A holding brake stops a servo motor's shaft through this part, which passes up to 26 N·m from a floating friction disc to the shaft. The shaft is 24.98 mm across with an 8 x 7 x 20 key whose top stands 15.5 mm from the axis. From the shaft's shoulder, the disc lies at 4.5 to 8.5 mm and slides 0.2 mm, and a circlip sits at 22 mm. The disc is pressed phenolic, and its hole can be shaped to suit. At assembly the part enters the closed brake blind, shoulder end last, through a 56 mm hole. It runs dry; 12,000 a year.

The disc is soft and must slide, so the torque has to be spread over many teeth. Splines and keyway both run straight along the axis, which suits pressing and sintering: neither needs cutting.

- There are 24 tapered teeth, 49 mm at the root and 54 mm at the tip, which pass the 56 mm hole with 1 mm a side. Each carries 26 / 0.0258 / 24 = 42 N if all share.
- The teeth are 10 mm long from the shoulder, so the disc stays on them through its whole slide.
- Their leading end is chamfered over 1.1 mm, because the hub has to find the disc unseen.
- Beyond the teeth the body drops to 38 mm, which leaves 2.7 mm of metal at the keyway's corners.
- At 22 mm long it fills the space between shoulder and circlip.

The part in CadQuery (millimetres):

```python
"""Brake hub."""

import math
import cadquery as cq

FRONT_BEARING = (25, 52, 15, 33.6)  # 6205: bore, outside, width, inner ring
BRAKE_KEY = (8, 7, 20, 4)
HUB_L = 22
HUB_D = 38
SPLINE_L = 10
SPLINE_LEAD = 1.2
HUB_KEYWAY = 3.3
SPLINES = 24
SPLINE_ROOT = 49
SPLINE_TIP = 54
SPLINE_W = (4, 2.4)


def polar(r, angle):
    return (r * math.cos(math.radians(angle)), r * math.sin(math.radians(angle)))


def swung(point, angle):
    c, s = polar(1, angle)
    return (point[0] * c - point[1] * s, point[0] * s + point[1] * c)


def spline_outline():
    root, tip = SPLINE_ROOT / 2, SPLINE_TIP / 2
    tooth = [(root, -SPLINE_W[0] / 2), (tip, -SPLINE_W[1] / 2), (tip, SPLINE_W[1] / 2), (root, SPLINE_W[0] / 2)]
    return [swung(p, 360 / SPLINES * k) for k in range(SPLINES) for p in tooth]


def hub_bore():
    bore = cq.Workplane("XY").circle(FRONT_BEARING[0] / 2).extrude(HUB_L)
    keyway = (
        cq.Workplane("XY")
        .box(BRAKE_KEY[0] + 0.03, FRONT_BEARING[0] / 2 + HUB_KEYWAY, HUB_L, centered=(True, False, False))
        .edges("|Z")
        .fillet(0.25)
    )
    return bore.union(keyway)


SPLINE_CHAMFER = [(SPLINE_ROOT / 2 + 0.3, SPLINE_L), (SPLINE_TIP / 2 + 0.3, SPLINE_L - SPLINE_LEAD)]  # on the end that enters the disc

chamfer_ring = (
    cq.Workplane("XZ")
    .polyline([*SPLINE_CHAMFER, (SPLINE_CHAMFER[1][0], SPLINE_L)])
    .close()
    .revolve(360, (0, 0, 0), (0, 1, 0))
)

hub = (
    cq.Workplane("XY")
    .polyline(spline_outline())
    .close()
    .extrude(SPLINE_L)
    .cut(chamfer_ring)
    .union(cq.Workplane("XY").circle(HUB_D / 2).extrude(HUB_L))
    .cut(hub_bore())
)

result = hub
```
